A diesel engine's silencer has a round steel shell, open at both ends. Design the closure; the same piece should fit either end.

- Shell: 180 mm outside, 1.52 mm wall, 695 mm long, rolled from sheet with a welded seam.
- Pipe openings in the shell's side begin 24 mm from the nearer end. The closure must stay outside them.
- Nothing may project beyond the shell's ends.
- Exhaust gas: 0.07 bar above the air outside, with pulses.
- Temperature: the shell reaches 300 °C and cools fully between runs.
- The joint must be gas-tight and is never opened.
- Water from condensation is present on cold starts.
- Yearly need: 800.

At 0.07 bar the load on the closure is small: 0.007 N/mm2 x 24,500 mm2 = 172 N. A flat disc is therefore enough, and a dished end would need a forming tool for no gain in strength that we use.

I take S235, 1.9 mm thick, cut by laser. As a plate held at its rim it sees about 0.75 x 0.007 x 88.4² / 1.9² = 11 MPa. The thickness is chosen for welding to the 1.52 mm shell and for some reserve against rust, not for pressure. Being the same steel as the shell, it grows with it in the heat.

The diameter is 176.76 mm, 0.2 mm less than the shell's bore. That is only 0.1 mm all round, and the bead of the shell's seam stands further in than that, so the bead must first be ground flush inside the shell for 10 mm from each end. The disc then slides in and still leaves a gap that a weld can close. Set about 4 mm inside the shell's end, it forms a corner for a fillet weld all round and stays well clear of the pipe openings. It has no holes and no right or wrong side.

CAD program (FreeCAD, mm):

```python
"""Silencer end."""

import FreeCAD as App
import Part
from FreeCAD import Vector

Y = Vector(0, 1, 0)
THIN = 1.52
SHEET = 1.9
SILENCER_D = 180

result = Part.makeCylinder((SILENCER_D - 2 * THIN - 0.2) / 2, SHEET, Vector(0, -SHEET / 2, 0), Y)
Part.show(result)
```
